This part closes a wound slot in a motor's stator and keeps the wires out of the air gap.

- It slides in endwise after winding, between the legs of a 0.25 mm film liner.
- Clear width between those legs: 2.21 mm at 31 mm from the motor's axis, 2.65 mm at 33.5 mm
- Tooth tips stop it at 31 mm; the opening between them is 1.8 mm wide
- The liner is 56 mm long, and the wires fill the slot outwards from here
- 210 V between wires and steel, up to 155 °C, then varnished
- 288,000 a year

A flat strip would close the opening but leave only its thin edges against the liner, a short path from wire to steel. A U laps the liner's legs by 2.5 mm on each side instead. Its bridge rests under the tooth tips, and its legs point out into the slot and follow the widening flanks.

The wall is 0.5 mm. This makes the wedge stiff enough to push in along 56 mm and leaves most of the slot to the copper. The outer corners are rounded to 0.75 mm. The length matches the liner, so the wires are covered wherever the liner covers them.

The section is constant, so it is extruded in PPSU, which stands 155 °C, and sawn to length. One die serves any stack length.

The part in OpenSCAD (millimetres):

```openscad
// Slot wedge.

$fn = 96;

SHEET = 0.5;
SHEETS = 100;
STACK = SHEET * SHEETS;
SLOTS = 36;
TOOTH = 2.7;
SLOT_FROM = 31;
LINER_T = 0.25;
LINER_LENGTH = STACK + 6;  // its legs run up under the tooth tips
// a U that closes the slot inside the liner's legs
WEDGE_T = 0.5;
WEDGE_R = 0.75;
WEDGE_LAP = 2.5;
eps = 0.01;

// Half the width of a slot between teeth with parallel flanks.
function slot_half(radius, tooth = TOOTH) =
    radius * tan(180 / SLOTS) - tooth / 2 / cos(180 / SLOTS);

// The point at this radius that lies so far inside a slot's flank.
function on_flank(radius, inset = 0) = [radius, slot_half(radius, TOOTH + 2 * inset)];

// The wedge's filled outline, with its flanks and floor moved in by inset.
module wedge_outline(inset = 0, lap = WEDGE_LAP) {
    bend = on_flank(SLOT_FROM + WEDGE_R, LINER_T + WEDGE_R);
    end = on_flank(SLOT_FROM + lap, LINER_T + inset);
    hull() {
        for (side = [-1, 1])
            translate([bend.x, side * bend.y])
                circle(r = WEDGE_R - inset);
        polygon([[bend.x, 0], [end.x, -end.y], end]);
    }
}

linear_extrude(height = LINER_LENGTH, center = true)
    difference() {
        wedge_outline();
        wedge_outline(WEDGE_T, WEDGE_LAP + eps);
    }
```
